A stepper rotor has six toothed cores, each 11 mm long and made of 21 of these sheets plus one end sheet. That makes 126 a motor and 2.52 million a year.

The cores are pressed onto a 19.05 mm shaft seat. It has one keyway along it, 3.97 mm wide, with its floor 7.8 mm from the axis. Outside is a stator bore of 50.2 mm, whose teeth have a 7.2° pitch. The two cores of a pair must stand exactly half a tooth apart, and I want one sheet to serve for both. Ring magnets, 47 mm across with a 19.2 mm bore, are bonded to the cores' faces. Each core passes on 2 N m. Sheets have to hold together as a packet before they reach the shaft.

One sheet serves both cores if every second core is turned over. That has to shift its teeth by half a pitch, so the 50 teeth are set a quarter pitch, 1.8°, off the tab that locates the sheet. Flipped about the tab, +1.8° becomes -1.8°, and the difference is the 3.6° wanted.

At 2.52 million a year this is progressive-die work, in 0.5 mm M400-50A electrical steel. The outside is 50 mm, which leaves 0.1 mm of air. Half-round gaps 1.9 mm wide leave teeth about 1.2 mm wide at the tip that widen toward their roots.

The 19 mm bore presses on by 0.05 mm. The tab is 3.95 mm wide and ends at 8 mm radius, 0.2 mm clear of the keyway's floor, so the bore centres the sheet and the tab only clocks it. Four half-sheared pegs, 2 mm across and 0.25 mm high, lock each sheet into the next as the die stacks them.

The part in build123d (millimetres):

```python
"""Rotor lamination."""

import math
from build123d import *

SHEET = 0.5
ROTOR_TEETH = 50
TOOTH_PITCH = 360 / ROTOR_TEETH
ROTOR_D = 50
GULLET_D = 1.9  # the half-round gap between two teeth, which widen toward their roots
SLOT_R = 0.3
DIMPLE_D, DIMPLE_H, DIMPLE_PRESS = 2, 0.25, 0.02  # half-sheared pegs, by which the die locks each sheet into the next
ROTOR_DIMPLE_R = 19
CORE_BORE = 19
TAB_W = 3.95
TAB_AT = 8
BASE = (Align.CENTER, Align.CENTER, Align.MIN)


def turned(point, degrees):
    """A point of the section, turned about the shaft."""
    c, s = math.cos(math.radians(degrees)), math.sin(math.radians(degrees))
    return (point[0] * c - point[1] * s, point[0] * s + point[1] * c)


def pattern(point, count, start=0):
    return [turned(point, start + 360 * k / count) for k in range(count)]


ROTOR_GULLETS = pattern((ROTOR_D / 2, 0), ROTOR_TEETH, TOOTH_PITCH / 4)  # a quarter of a tooth off the tab: a core that is turned over stands half a tooth from its mate
ROTOR_DIMPLES = pattern((ROTOR_DIMPLE_R, 0), 4, 45)


def rounded_outline(corners):
    """A polygon of (x, y, radius) corners."""
    with BuildSketch(mode=Mode.PRIVATE) as outline:
        Polygon(*[c[:2] for c in corners], align=None)
        for radius in {c[2] for c in corners} - {0}:
            fillet([v for v in outline.vertices() if any(c[2] == radius and math.dist(c[:2], (v.X, v.Y)) < 1e-6 for c in corners)], radius)
    return outline.sketch


def bar(x0, x1, width, radius=0):
    return rounded_outline([(x0, -width / 2, radius), (x1, -width / 2, radius), (x1, width / 2, radius), (x0, width / 2, radius)])


def rotor_outline():
    """Fifty teeth; the bore is pressed onto the shaft, and its tab faces +x."""
    with BuildSketch(mode=Mode.PRIVATE) as outline:
        Circle(ROTOR_D / 2)
        Circle(CORE_BORE / 2, mode=Mode.SUBTRACT)
        add(bar(TAB_AT, CORE_BORE / 2 + 1, TAB_W, SLOT_R))
        with Locations(*ROTOR_GULLETS):
            Circle(GULLET_D / 2, mode=Mode.SUBTRACT)
    return outline.sketch


outline = rotor_outline()
dimples = ROTOR_DIMPLES

with BuildPart(mode=Mode.PRIVATE) as sheet:
    extrude(outline, amount=SHEET)
    with Locations(*dimples):
        Cylinder((DIMPLE_D + DIMPLE_PRESS) / 2, SHEET + DIMPLE_H, align=BASE)
        Cylinder(DIMPLE_D / 2, DIMPLE_H, align=BASE, mode=Mode.SUBTRACT)

result = sheet.part
```
